- Carries the free end of a floor robot's mop roller, which the user pulls out for washing.
- Roller tube: aluminium, 35 mm bore; the hub is bonded in. Its end face is the datum, inward positive.
- Bearing: a fixed bronze bush, 4 mm bore, from -0.3 to +3.7, in a boss 11.5 mm across that enters the tube as far as +3.7. Boss and bush pull off outward.
- Load: up to 10 N across the bush, when only this end rests on a sill. 200 rpm, in dirty water.
- One a robot, 200,000 a year.

Since the bush reaches into the tube, the journal must lie inside the roller's end, with free space round it for the boss. The hub is therefore a deep cup: a rim against the tube, a 2 mm web at its bottom, and a journal standing in the middle.

The journal is 3.9 mm across, 0.1 mm free in the bush, and ends 0.2 mm outside the tube. At its root a 5.8 mm collar begins at +3.9, so it can rub on the bush's end and keeps the web off the boss. With 10 N acting 2.2 mm from the root, the stress is 10 × 2.2 / 5.8 = 3.8 MPa.

The rim is 34.9 mm across and 7.2 mm long, enough for a bonded joint that keeps the journal straight. Its wall is about 1.9 mm.

Nylon runs well on bronze at this low speed, but not in water: soaked, nylon 6 grows by some 2.5%, on the journal 3.9 × 0.025 = 0.1 mm. That would take up all its play, and the roller could seize. The hub is therefore moulded in unfilled PBT, which also runs well on bronze and grows by only some 0.2%, or 0.01 mm, so that 0.09 mm of play is left. The cup leaves a plain two-part mould.

The part in CadQuery (millimetres):

```python
"""Mop idle hub, of unfilled PBT: in water, a nylon journal would swell tight in its bush."""

import cadquery as cq

GRIP = 0.04  # here the gap for the glue, all round between rim and tube
MOP_D = 48
PILE = 5
MOP_TUBE = (MOP_D - 2 * PILE, 1.5)

MOP_BORE = MOP_TUBE[0] / 2 - MOP_TUBE[1] - GRIP

hub = (
    cq.Workplane("XZ")
    .polyline([(0, -0.2), (1.95, -0.2), (1.95, 3.9), (2.9, 3.9), (2.9, 5.2), (MOP_BORE - 2, 5.2), (MOP_BORE - 1.9, 0), (MOP_BORE, 0), (MOP_BORE, 3), (MOP_BORE - 0.1, 7.2), (0, 7.2)])
    .close()
    .revolve(360, (0, 0, 0), (0, 1, 0))
)

result = hub
```
